A leaning thruster hangs beside a rail in an underwater vehicle; your piece joins the two.

Take the middle of the rail's underside as datum, with y outboard and z up. The rail is 60 mm wide and has M6 slots at y = −15 and +15 mm, which take nuts anywhere along it. The thruster's saddle has a foot of 70 mm along the rail by 40 mm, with its middle at y = 79, z = −69 mm. The face that it stands on looks outboard and 30° upward. Two M6 screws, 15 mm either side of the middle along the rail, come through the saddle and stand out 8 mm.

The thruster pushes with 280 N either way, parallel to that face and 125 mm off it, square to the rail. Salt water, no upkeep. 20 a year.

The thrust runs parallel to the seat but 125 mm off it. So it bends the piece with about 280 × 0.129 = 36 N m all along the sloping leg, in both directions.

One strip with one 60° bend joins the two faces. In 316, 70 mm wide and 8 mm thick, the weakest section is in the upper leg, at the two holes under the outboard slot. There the thrust's lever has grown to 148 mm, so it bends the leg with 280 × 0.148 = 41 N m: 41 N m / 606 mm³ = 68 MPa, well below the steel's 205 MPa yield. At the saddle's two threads it is 36 N m / 620 mm³ = 58 MPa. The 8 mm also takes the saddle's M6 threads directly, with no loose nuts on the far side.

The upper leg lies under the rail's full width. Its four M6 holes are 40 mm apart along the rail, in both slots. The lower leg runs 20 mm past the middle of the saddle's foot, to support all of it.

The bend has a 10 mm inside radius. The blank is cut by laser, and the threads are tapped after bending.

CAD program (CadQuery, mm):

```python
"""Lift bracket."""

import math
import cadquery as cq

CLEAR = {3: 3.4, 4: 4.5, 5: 5.5, 6: 6.6, 8: 9, 10: 11, 12: 13, 20: 22}  # clearance holes
BEAM = 60
SLOT_OFF = 15
HALF = BEAM / 2
INNER_Y = 230
UPPER_Z = 900
INNER_Z = UPPER_Z - BEAM
MOUNTING_T = 8
GUARD_SCREW = 20
CANT, LIFT_Y0, LIFT_Z0, LIFT_CLAMP = 30, 486, 684, 138
POD_SADDLE_HEIGHT = 125
BRACKET_W, BRACKET_BEND_R, BRACKET_TOE = 70, 10, 20


def lift_frame():
    """A lift thruster's pod: z runs up and inboard, y up and outboard."""
    cant = math.radians(CANT)
    return cq.Plane(origin=(0, LIFT_Y0, LIFT_Z0), xDir=(1, 0, 0), normal=(0, -math.sin(cant), math.cos(cant)))


def bracket_path():
    """The lift bracket's upper face, from under the inner rail, and the saddle's place on it."""
    seat = lift_frame().toWorldCoords((0, -POD_SADDLE_HEIGHT, LIFT_CLAMP)) - cq.Vector(0, INNER_Y, INNER_Z - HALF)
    down = cq.Vector(0, math.sin(math.radians(CANT)), -math.cos(math.radians(CANT)))
    return cq.Vector(0, -HALF, 0), seat - down * (seat.z / down.z), seat, down


start, knee, seat, down = bracket_path()
t = MOUNTING_T
out = cq.Vector(0, -down.z, down.y)
toe = seat + down * BRACKET_TOE
inner_knee = knee - cq.Vector(0, t * math.tan(math.radians(45 - CANT / 2)), t)
path = [start, knee, toe, toe - out * t, inner_knee, start - cq.Vector(0, 0, t)]

part = (
    cq.Workplane("YZ")
    .polyline([(p.y, p.z) for p in path])
    .close()
    .extrude(BRACKET_W / 2, both=True)
    .edges("|X")
    .edges(cq.selectors.NearestToPointSelector(knee.toTuple()))
    .fillet(BRACKET_BEND_R + t)
    .edges("|X")
    .edges(cq.selectors.NearestToPointSelector(inner_knee.toTuple()))
    .fillet(BRACKET_BEND_R)
)

rail_holes = (
    cq.Workplane("XY")
    .rarray(2 * GUARD_SCREW, 2 * SLOT_OFF, 2, 2)
    .circle(CLEAR[6] / 2)
    .extrude(-t)
)
saddle_holes = (
    cq.Workplane(cq.Plane(origin=seat.toTuple(), xDir=(1, 0, 0), normal=out.toTuple()))
    .pushPoints([(-SLOT_OFF, 0), (SLOT_OFF, 0)])
    .circle(6 / 2)
    .extrude(-t)
)

result = part.cut(rail_holes).cut(saddle_holes)
```
